- Carries a stepper motor's rotor and drives a pulley. Datum: mounting face, forward positive.
- Pulley: 6.35 mm (+0/−0.012), tip at +20.6 mm, grub screw within 12 mm of the tip.
- Two bearings, 8 mm bore, 7 mm wide: −3 to −10 and −45 to −52 mm, pressed on against stops. End before −56 mm.
- Two steel cores, 13 mm long, at −13.25 to −26.25 and −28.35 to −41.35 mm, pressed on from opposite ends. D-holes: 10.1 mm, flat 4.40 ±0.03 mm from the axis, both flats on one side; angular play under a quarter degree either way.
- Between them a brittle ring magnet, bore 12.2 mm, 2 mm thick plus 0.05 mm of glue on each face, magnetised along the axis. It must take no press force.
- Loads: 75 N across at +20 mm, 15 N along, 1.26 N m.
- 200,000 a year.

The magnet rules out ordinary steel: a magnetic shaft would join the two cores and short it. Stainless steel 303 is non-magnetic and turns well. The blank is turned and knurled, its flats milled, and the fits ground between centres.

A 12 mm collar, 2.1 mm long, stops both cores. It is 0.1 mm longer than the magnet, so the press force bypasses the ring.

The core seats are 10.18 mm, 0.08 mm tight. One flat runs along both, 4.44 ±0.02 mm from the axis, so it is normally tight too; the worst pair has 0.01 mm of play, about 0.23 degrees either way. Ramps of 0.2 × 2 mm at the flat's ends turn a core into line before its seat grips.

The 10 mm body ends in shoulders for the bearings, on journals of 8.005 mm. Reliefs clear the grinding wheel.

At the step to 6.35 mm, bending is 75 × 21.5 / 25.1 = 64 MPa, reversed at every turn; even doubled for the sharp step, to 128 MPa, it stays below the steel's fatigue limit of about 240 MPa. The output flat is 15 mm long and 0.5 mm deep, for the grub screw.

The model, in build123d:

```python
"""Shaft."""

import math
from build123d import *

LENGTH = 56
FRONT = 11  # front bell
REAR = 12  # rear bell
STACK = LENGTH - FRONT - REAR
SHEET = 0.5
ROTOR_HOLE, ROTOR_FLAT = 10.1, 4.4  # a D-hole, its flat measured from the axis
CORE_SHEETS = 26
CORE = CORE_SHEETS * SHEET
MAGNET_T = 2
GLUE_LINE = 0.05  # on each face of the magnet, which the press never loads
ROTOR_INSET = 2.25  # from the stator stack's front end to the front core
BEARING_BORE = 8
BEARING_GAP = 1  # from the stack's end to the bearing
OUTPUT_D, OUTPUT_L = 6.35, 20.6  # NEMA 23
FLAT_ACROSS, FLAT_L = 5.85, 15  # on the -Y side, like the cores' flat
JOURNAL_D = BEARING_BORE + 0.005  # k5
BODY_D = 10  # leads the cores onto their seats; its ends are the bearings' shoulders
SEAT_TIGHT = 0.04  # a side, on the round and on the flat alike
SEAT_D, SEAT_TAPER = ROTOR_HOLE + 2 * SEAT_TIGHT, 0.5  # ground over the crests of the knurl that holds the cores, and its lead-in
SEAT_FLAT = ROTOR_FLAT + SEAT_TIGHT  # clocks both cores; tight as drawn, 0.01 of play at worst
RAMP_L, RAMP_H = 2, 0.2  # at each end of the flat; turns a core into line before its seat grips it
COLLAR_D, COLLAR_L = 12, MAGNET_T + 2 * GLUE_LINE  # stops both cores and centres the magnet
GROOVE_W, GROOVE_H = 1, 0.2  # reliefs for the grinding wheel, at the collar and the shoulders
SHAFT_STEP, SHAFT_END = -1.5, -54
SHOULDER_FRONT, SHOULDER_REAR = BEARING_GAP - FRONT, -FRONT - STACK - BEARING_GAP
SEAT_FRONT = -FRONT - ROTOR_INSET
COLLAR_FRONT = SEAT_FRONT - CORE
COLLAR_REAR = COLLAR_FRONT - COLLAR_L
SEAT_REAR = COLLAR_REAR - CORE
SHAFT_CHAMFER = 0.4
CENTRE_D, CENTRE_ANGLE = 2.5, 60
CENTRE_DEPTH = CENTRE_D / 2 / math.tan(math.radians(CENTRE_ANGLE / 2))
LEAD_IN = 0.3  # length of the chamfers at the body's ends


def half_section(points):
    """A section (radius, z) to revolve about the axis."""
    with BuildSketch(Plane.XZ) as section:
        Polygon(*points, align=None)
    return section.sketch


def shaft_half(collar, seat_end, shoulder, way):
    """The shaft's outline (radius, z) from a face of the collar, over a core's seat, to the start of a journal."""
    journal, body, seat = JOURNAL_D / 2, BODY_D / 2, SEAT_D / 2
    return [(COLLAR_D / 2, collar), (seat - GROOVE_H, collar), (seat - GROOVE_H, collar + way * GROOVE_W), (seat, collar + way * GROOVE_W),
            (seat, seat_end), (body, seat_end + way * SEAT_TAPER), (body, shoulder - way * LEAD_IN), (body - LEAD_IN / 2, shoulder),
            (journal - GROOVE_H, shoulder), (journal - GROOVE_H, shoulder + way * GROOVE_W), (journal, shoulder + way * GROOVE_W)]


output, journal, c = OUTPUT_D / 2, JOURNAL_D / 2, SHAFT_CHAMFER
with BuildPart() as shaft:
    revolve(half_section([
        (0, OUTPUT_L - CENTRE_DEPTH), (CENTRE_D / 2, OUTPUT_L), (output - c, OUTPUT_L), (output, OUTPUT_L - c), (output, SHAFT_STEP),
        (journal - c, SHAFT_STEP), (journal, SHAFT_STEP - c),
        *reversed(shaft_half(COLLAR_FRONT, SEAT_FRONT, SHOULDER_FRONT, 1)), *shaft_half(COLLAR_REAR, SEAT_REAR, SHOULDER_REAR, -1),
        (journal, SHAFT_END + c), (journal - c, SHAFT_END), (CENTRE_D / 2, SHAFT_END), (0, SHAFT_END + CENTRE_DEPTH)]), Axis.Z)
    with Locations((0, output - FLAT_ACROSS, OUTPUT_L)):  # output flat
        Box(OUTPUT_D, OUTPUT_D, FLAT_L, align=(Align.CENTER, Align.MAX, Align.MAX), mode=Mode.SUBTRACT)
    with BuildSketch(Plane.YZ):  # one flat along both seats, with a ramp at each end
        Polygon((RAMP_H - SEAT_FLAT, SHOULDER_FRONT), (-COLLAR_D, SHOULDER_FRONT), (-COLLAR_D, SHOULDER_REAR), (RAMP_H - SEAT_FLAT, SHOULDER_REAR),
                (-SEAT_FLAT, SHOULDER_REAR + RAMP_L), (-SEAT_FLAT, SHOULDER_FRONT - RAMP_L), align=None)
    extrude(amount=COLLAR_D / 2, both=True, mode=Mode.SUBTRACT)

result = shaft.part
```
